One side of a flying camera's yoke hangs from a bridge and carries a tilt bearing, with up to 130 N down and 45 N fore and aft; ten are needed a year. Heights count from the tilt axis: a bearing block 40 × 60 mm outside ends at 34 mm and sends a 35.6 × 55.6 mm tenon up to 58 mm, with M4 threads at 47 mm, 21.5 mm to each side of centre on both wide faces, while at 337 mm the arm meets a flush 40 × 60 mm bridge at an outer corner, over two inner plates, 35.6 mm wide and 55.6 mm over the pair, with M5 threads along the middle of the front and rear 40 mm faces, 42 and 76 mm from the corner. A cap between the plates closes the corner, which is cut off 35 mm along both outer faces, and has an M5 thread front and rear, 23 mm in from both outer faces. Leads come down inside from the bridge into a connector box on the rear 40 mm face, which spans 35 to 115 mm and has M3 screws at 69 and 108 mm, 13.5 mm to each side.

Leads inside and flush faces outside suggest a box tube: 40 × 60 × 2 mm in 6061-T6, sawn and milled. Its 36 × 56 mm bore fits tenon and plates with 0.2 mm a side.

The arm runs from 34 mm to the corner at 337 mm. Its foot is square, to sit on the block's shoulder. Its top is mitred at 45°, with the tip cut back. Strength is no concern: 45 N over 337 mm is 15 N·m, about 2.4 MPa in the full section.

Four 4.5 mm holes near the foot take the tenon's screws. In the rear wall a slot of 36 × 14 mm, from 62 to 98 mm, lets the leads into the box. It starts 4 mm above the tenon, so the tenon does not block it. Sharp edges would cut into the leads, so the slot's are broken by 0.3 mm, inside the tube too, before any lead is drawn through. The bore's edge at the mitre is broken likewise, for the leads bend over it on their way down from the bridge. The program gives the maker these breaks as EDGE_BREAK, and leaves them out of the solid. The box's screws need threads in a thin wall, so four countersunk 5.1 mm holes take M3 rivet nuts.

The part in CadQuery (millimetres):

```python
"""Right yoke arm. x counts up from the tilt axis; the connector box sits on +y."""

import cadquery as cq

CLEAR = {3: 3.4, 4: 4.5, 5: 5.5, 6: 6.6}
RIVET_NUTS, RIVET_SINK = {3: (5.1, 3, 7), 5: (7, 4, 10)}, 0.4  # blind rivet nuts as set: hole, neck, length
TUBE_W, TUBE_D, TUBE_WALL, TUBE_R = 40, 60, 2, 2
CORNER_CUT = 35
CORNER_SCREWS = (42, 76)
MITRE_SCREW = 23
FLANGE_Z = -330
YOKE_PLATE_T = 8
YOKE_TOP = FLANGE_Z - YOKE_PLATE_T
TILT_Z = -675
ARM_END = 34
ARM_PLUG_SCREW_Y = 21.5
ARM_PLUG_SCREW_Z = 47
YOKE_ARM_L = YOKE_TOP - TILT_Z - ARM_END
BOX_SCREW_X = 13.5
BOX_SCREW_Z = (108, 69)
BOX_SLOT = (36, 14)
BOX_SLOT_Z = 80
BOTH = (1, -1)


def box_tube(xs, deep, high, wall):
    section = (
        cq.Sketch()
        .rect(deep, high)
        .vertices()
        .fillet(TUBE_R)
        .reset()
        .rect(deep - 2 * wall, high - 2 * wall, mode="s")
    )
    return cq.Workplane("YZ", origin=(xs[0], 0, 0)).placeSketch(section).extrude(xs[1] - xs[0])


def mitre(tube, end):
    """Mitres a tube at the outer corner x = end, cuts the tip back, and drills it for the corner plates."""
    top = TUBE_W / 2
    offcut = (
        cq.Workplane("XZ")
        .polyline([(end - u, top - v) for u, v in (
            (CORNER_CUT, 0), (CORNER_CUT / 2, CORNER_CUT / 2), (TUBE_W, TUBE_W), (0, TUBE_W), (0, 0))])
        .close()
        .extrude(TUBE_D, both=True)
    )
    return (
        tube.cut(offcut)
        .copyWorkplane(SIDE)
        .pushPoints([(top - MITRE_SCREW, end - MITRE_SCREW)] + [(0, end - u) for u in CORNER_SCREWS])
        .hole(CLEAR[5], TUBE_D)
    )


# The +y face, drawn on as (z, x)
SIDE = cq.Workplane("ZX", origin=(0, TUBE_D / 2, 0))
RIVET_D = RIVET_NUTS[3][0]

arm = box_tube((ARM_END, ARM_END + YOKE_ARM_L), TUBE_D, TUBE_W, TUBE_WALL)
arm = mitre(arm, ARM_END + YOKE_ARM_L)

result = (
    arm.copyWorkplane(cq.Workplane("XY", origin=(0, 0, TUBE_W / 2)))
    .pushPoints([(ARM_PLUG_SCREW_Z, s * ARM_PLUG_SCREW_Y) for s in BOTH])
    .hole(CLEAR[4], TUBE_W)
    .copyWorkplane(SIDE)
    .pushPoints([(s * BOX_SCREW_X, x) for x in BOX_SCREW_Z for s in BOTH])
    .cskHole(RIVET_D, RIVET_D + 2 * RIVET_SINK, 90, TUBE_WALL)
    .copyWorkplane(SIDE)
    .center(0, BOX_SLOT_Z)
    .slot2D(*BOX_SLOT, 90)
    .cutBlind(-TUBE_WALL)
)
```
